- Carries torque from a servo motor straight through a brake to a coupling: up to 10 N·m, 6,000 rpm.
- Distances run to the rear from the brake's front face.
- Coupling hub, bore 14 mm, grips from −14 to −4 mm. The machine's own shaft ends at −32 mm.
- Ball bearing, bore 20 mm, inner ring 27 mm outside, from 3 to 15 mm. It also locates the shaft endways.
- Brake rotor with 26 internal teeth, module 1, 20°, from 22 to 30 mm. It must slide 0.25 mm.
- Armature and magnet, bore 29.5 mm, from 27 to 62 mm; they are fitted from the rear.
- Motor shaft, 14 × 30 mm, reaches forward to 50 mm.
- A split ring, bore 17 mm, from 64 to 76 mm, squeezes this part onto the motor's shaft. An M3 locating screw points inward at 70 mm.
- 1,500 a year.

Torque enters through a friction grip at the rear and leaves through another at the front, so both ends follow the 14 mm shafts. I turn it from quenched and tempered 42CrMo4 and grind the seats. At 10 N·m the solid 14 mm end sees 19 MPa.

The front end is 30 mm long and stops 2 mm short of the machine's shaft. The bearing sits on 20 k6 between a circlip groove and a 23.4 mm shoulder. That shoulder lies just under the splines' 23.5 mm root, so the hob runs clear over it. The splines' tips are 28 mm, which lets the magnet pass.

At the rear, a 14.02 mm bore 27 mm deep takes the motor's shaft. Under the ring the wall is only 1.5 mm, and a 1 mm slit cuts it into two halves. The slit is 16 mm long and runs 4 mm past the ring, so the halves can bend inward. A 3.4 mm hole takes the locating screw.

The part in FreeCAD (millimetres):

```python
"""Shaft. z = 0 is the shoulder of the output end, level with the mounting face."""

import math

import FreeCAD as App
import Part
from FreeCAD import Vector

EDGE = 0.5  # lead-in chamfers
POINT = 140  # drill point
CLEAR = {3: 3.4, 4: 4.5, 5: 5.5}  # clearance holes
FLANGE_T = 15
PILOT_H = 5
BEARING_W = 12
BEARING_X = 3
ACCESS_X = 70
FRICTION_X = FLANGE_T + PILOT_H
MODULE, TEETH, PRESSURE_ANGLE = 1, 26, 20
SPLINE_PLAY = 0.06  # taken off the shaft's teeth
SPLINE_TIP_D, SPLINE_ROOT_D = MODULE * (TEETH + 2), MODULE * (TEETH - 2.5)
SHAFT_END_D, SHAFT_L = 14.01, 30  # IEC 60072 shaft end 14 k6 x 30
CLAMP_BORE = 14.02  # 14 F7, for such an end: in the shaft's rear and in both hubs
SHAFT_SEAT_D = 20.01  # 20 k6
SHAFT_CLIP_GROOVE = 19
SHAFT_CLIP_SLOT = 1.3
SHAFT_SHOULDER_D, SHAFT_BODY_D, SHAFT_EDGE = 23.4, 21, 0.3
SPLINE_X, SPLINE_L = FRICTION_X, 10.5
RING_BORE = 17
RING_W = 12
RING_X = ACCESS_X - RING_W / 2
SHAFT_END = RING_X + RING_W
MOTOR_BORE_L, MOTOR_DRILL_D, MOTOR_DRILL_L = 27, 13.5, 28.5
SHAFT_SLEEVE_D, SLEEVE_SLIT = RING_BORE - 0.02, 1
SLEEVE_SLIT_L = 16  # it runs on past the ring into the body, so that the sleeve's halves can bend onto the motor's shaft


def polar(r, angle):
    return Vector(r * math.cos(math.radians(angle)), r * math.sin(math.radians(angle)), 0)


def turned(*points):
    """A solid of revolution about z, through (diameter, z) points."""
    corners = [Vector(d / 2, 0, z) for d, z in points]
    profile = Part.Face(Part.makePolygon(corners + corners[:1]))
    return profile.revolve(Vector(0, 0, 0), Vector(0, 0, 1), 360)


def tube(outside, inside, length):
    return Part.makeCylinder(outside / 2, length).cut(Part.makeCylinder(inside / 2, length))


def drilled(d, depth, mouth=None, mouth_depth=0):
    """A blind hole down from z = 0, with its drill point; the first part may be tapped or reamed to a larger size."""
    tip = depth + d / 2 / math.tan(math.radians(POINT / 2))
    top = [(mouth, 0), (mouth, -mouth_depth), (d, -mouth_depth)] if mouth else [(d, 0)]
    return turned((0, 0), *top, (d, -depth), (0, -tip))


def flank(r, thin):
    """Half the angle that a tooth of the shaft takes up at radius r, in degrees."""
    pressure, pitch_r = math.radians(PRESSURE_ANGLE), MODULE * TEETH / 2
    there = math.acos(min(1, pitch_r * math.cos(pressure) / r))
    return math.degrees((math.pi * MODULE / 2 - thin) / (2 * pitch_r) + math.tan(pressure) - pressure - math.tan(there) + there)


def toothed(low_d, high_d, thin):
    """Involute teeth between two diameters, one of them on +x."""
    low, mid, high = low_d / 2, MODULE * TEETH / 2, high_d / 2
    arcs = []
    for k in range(TEETH):
        a, step = k * 360 / TEETH, 360 / TEETH
        arcs += [
            Part.Arc(*[polar(r, a - flank(r, thin)) for r in (low, mid, high)]),
            Part.Arc(polar(high, a - flank(high, thin)), polar(high, a), polar(high, a + flank(high, thin))),
            Part.Arc(*[polar(r, a + flank(r, thin)) for r in (high, mid, low)]),
            Part.Arc(polar(low, a + flank(low, thin)), polar(low, a + step / 2), polar(low, a + step - flank(low, thin))),
        ]
    return Part.Face(Part.Wire([arc.toShape() for arc in arcs]))


def shaft_outline(stock=0):
    """(diameter, z) from the output end to the rear; stock: left on the diameters that are ground."""
    end, seat, sleeve = SHAFT_END_D + stock, SHAFT_SEAT_D + stock, SHAFT_SLEEVE_D
    shoulder, rear = BEARING_X + BEARING_W, SPLINE_X + SPLINE_L
    rise, fall = (SPLINE_TIP_D - SHAFT_SHOULDER_D) / 2, (SPLINE_TIP_D - SHAFT_BODY_D) / 2
    return [
        (end - 2 * EDGE, -SHAFT_L), (end, EDGE - SHAFT_L), (end, 0),  # output end
        (seat - 2 * SHAFT_EDGE, 0), (seat, SHAFT_EDGE), (seat, shoulder), (SHAFT_SHOULDER_D, shoulder),  # bearing seat
        (SHAFT_SHOULDER_D, SPLINE_X - rise), (SPLINE_TIP_D, SPLINE_X), (SPLINE_TIP_D, rear), (SHAFT_BODY_D, rear + fall),  # spline blank
        (SHAFT_BODY_D, RING_X), (sleeve, RING_X), (sleeve, SHAFT_END - SHAFT_EDGE), (sleeve - 2 * SHAFT_EDGE, SHAFT_END),  # sleeve
    ]


shaft = turned((0, -SHAFT_L), *shaft_outline(), (0, SHAFT_END))

teeth = toothed(SPLINE_ROOT_D, SPLINE_TIP_D + 0.1, SPLINE_PLAY).extrude(Vector(0, 0, 2 * SPLINE_L))
gaps = Part.makeCylinder(SPLINE_TIP_D, 2 * SPLINE_L).cut(teeth)
shaft = shaft.cut(gaps.translated(Vector(0, 0, BEARING_X + BEARING_W)))

groove = tube(SHAFT_SHOULDER_D, SHAFT_CLIP_GROOVE, SHAFT_CLIP_SLOT)
shaft = shaft.cut(groove.translated(Vector(0, 0, BEARING_X - SHAFT_CLIP_SLOT)))

bore = drilled(MOTOR_DRILL_D, MOTOR_DRILL_L, CLAMP_BORE, MOTOR_BORE_L)
shaft = shaft.cut(bore.translated(Vector(0, 0, SHAFT_END)))
shaft = shaft.cut(Part.makeCone(CLAMP_BORE / 2, CLAMP_BORE / 2 + SHAFT_EDGE, SHAFT_EDGE, Vector(0, 0, SHAFT_END - SHAFT_EDGE)))
shaft = shaft.cut(Part.makeBox(SLEEVE_SLIT, 2 * SHAFT_BODY_D, SLEEVE_SLIT_L, Vector(-SLEEVE_SLIT / 2, -SHAFT_BODY_D, SHAFT_END - SLEEVE_SLIT_L)))

shaft = shaft.cut(Part.makeCylinder(CLEAR[3] / 2, SHAFT_BODY_D, Vector(0, 0, ACCESS_X), Vector(-1, 0, 0)))

result = shaft.removeSplitter()
Part.show(result)
```
